Each of the twelve teeth in a servo motor's stator needs an insulator on its rear end, 60,000 a year. It carries the coil's turns over the iron and holds a circuit board.

The datum is the stack's end face, with z outward and x along the tooth from the motor's axis. The tooth is 6.4 mm wide. The bore begins at x = 25 and the stack's rim is at 45; a 2 mm hole at x = 42.7 is free for locating. Slot insulation stands 3 mm out on both sides of the tooth.

The 1.09 mm wire needs x = 27.2 to 39.9, and its first layer runs 4 mm either side of the tooth's middle. The coil's ends rise at (40.4, 4) and (40.4, -7.5) to z = 15.6. The board's underside is at z = 13, with a 1.8 mm hole at x = 42. The winding runs at up to 155 °C and is soldered close by.

Heat and solder point to PPS with 40% glass, injection moulded. The body is a half-round saddle between two cheeks. Its top is at z = 6.45, just under the first layer, so the wire bends round it and never over an iron edge. It is cored from below to walls of 1.4 to 2 mm. Only the foot's outer end, under the outer cheek and the board's post, stays solid, about 4 mm thick.

The inner cheek is only as wide as the tooth. The outer one is 18.4 mm wide and 2.2 mm thick, because it also holds the coil's ends. These press into slots of 1.05 mm, a little tighter than the wire, which hold them upright for the board.

Both cheeks rise to z = 13. A 1.8 mm peg underneath drops into the hole in the stack. On top, a 1.6 mm peg with a point reaches z = 17.2. That is 1.6 mm above the wire ends, so the board is guided before it meets them.

CAD program (FreeCAD, mm):

```python
"""Rear bobbin."""

import math

import FreeCAD as App
import Part
from FreeCAD import Vector

DRAFT = 1
TOOTH_W = 6.4
PEG_R = 42.7
PEG_D = 1.8
PEG_L = 2.5
LINER_OVER = 3
WIRE = 1.09
FIRST_LAYER = 4
LEADS = [(40.4, FIRST_LAYER), (40.4, -7.5)]
LEAD_SLOT = 1.05
CHEEK_T, INNER_CHEEK, OUTER_CHEEK, BOBBIN_END = 1.5, 27.2, 39.9, 43.8
SADDLE_H = LINER_OVER + FIRST_LAYER - (WIRE + TOOTH_W) / 2
REAR_CHEEK_H = 13
REAR_CHEEK_W = 18.4
REAR_CHEEK_T = 2.2
BOARD_PEG_R, BOARD_PEG_D, BOARD_PEG_L, BOARD_PEG_POINT = 42, 1.6, 3, 1.2  # the pegs pilot the board before the leads meet it


def drafted_block(x, length, width, height, down=False):
    """A block from x on, centred on y, that narrows by the draft as it leaves the parting plane."""
    inset = height * math.tan(math.radians(DRAFT))
    block = Part.makeWedge(
        x, 0, -width / 2, -width / 2 + inset, x + inset,
        x + length, height, width / 2, width / 2 - inset, x + length - inset,
    )
    turn = App.Rotation(Vector(1, 0, 0), -90 if down else 90)
    block.Placement = App.Placement(Vector(0, 0, SADDLE_H), turn)
    return block


def rounded_rectangle(x, z, length, width, radius):
    """A wire at height z, centred on (x, 0)."""
    a, b = length / 2 - radius, width / 2 - radius
    arcs = [
        Part.makeCircle(radius, Vector(x + cx, cy, z), Vector(0, 0, 1), angle, angle + 90)
        for cx, cy, angle in ((a, b, 0), (-a, b, 90), (-a, -b, 180), (a, -b, 270))
    ]
    edges = []
    for i, arc in enumerate(arcs):
        following = arcs[(i + 1) % 4]
        edges += [arc, Part.makeLine(arc.Vertexes[-1].Point, following.Vertexes[0].Point)]
    return Part.Wire(edges)


def bobbin(cheek_h, outer_t, outer_w):
    """The insulator on one end of a tooth that lies along x: a saddle between two cheeks, pegged into the yoke."""
    start = INNER_CHEEK - CHEEK_T
    middle, span = (INNER_CHEEK + OUTER_CHEEK) / 2, OUTER_CHEEK - INNER_CHEEK
    # Foot, between the slot liners
    end = drafted_block(start, BOBBIN_END - start, TOOTH_W, SADDLE_H, down=True)
    # Cheeks
    for x, thickness, width in ((start, CHEEK_T, TOOTH_W), (OUTER_CHEEK, outer_t, outer_w)):
        end = end.fuse(drafted_block(x, thickness, width, cheek_h - SADDLE_H))
    # Saddle, cored from below
    saddle = Part.makeCylinder(TOOTH_W / 2, span + 1, Vector(0, 0, 0), Vector(0, 0, 1), 180)
    saddle.Placement = App.Placement(
        Vector(middle - (span + 1) / 2, 0, SADDLE_H), App.Rotation(Vector(1, 1, 1), 120)
    )
    end = end.fuse(saddle).removeSplitter()
    core_h, core_w = SADDLE_H + 1.2, TOOTH_W - 2 * CHEEK_T
    inset = core_h * math.tan(math.radians(5))
    core = Part.makeLoft(
        [
            rounded_rectangle(middle, 0, span, core_w, 0.8),
            rounded_rectangle(middle, core_h, span - 2 * inset, core_w - 2 * inset, 0.8 - inset),
        ],
        True,
        True,
    )
    end = end.cut(core)
    return end.fuse(Part.makeCone(PEG_D / 2 - 0.1, PEG_D / 2, PEG_L, Vector(PEG_R, 0, -PEG_L)))


peg, point = BOARD_PEG_D / 2, REAR_CHEEK_H + BOARD_PEG_L
end = bobbin(REAR_CHEEK_H, REAR_CHEEK_T, REAR_CHEEK_W)
# Post with a pointed peg for the board
end = end.fuse(Part.makeCone(1.5, 1.3, REAR_CHEEK_H - SADDLE_H, Vector(BOARD_PEG_R, 0, SADDLE_H)))
end = end.fuse(Part.makeCone(peg, peg - 0.05, BOARD_PEG_L, Vector(BOARD_PEG_R, 0, REAR_CHEEK_H)))
end = end.fuse(Part.makeCone(peg - 0.05, peg / 2, BOARD_PEG_POINT, Vector(BOARD_PEG_R, 0, point)))
# Wire slots: they anchor the coil's start and finish, and hold them up to the board
for x, y in LEADS:
    corner = Vector(x + WIRE / 2 - 2 * WIRE, y - LEAD_SLOT / 2, 0)
    end = end.cut(Part.makeBox(2 * WIRE, LEAD_SLOT, REAR_CHEEK_H, corner))

result = end.removeSplitter()
Part.show(result)
```
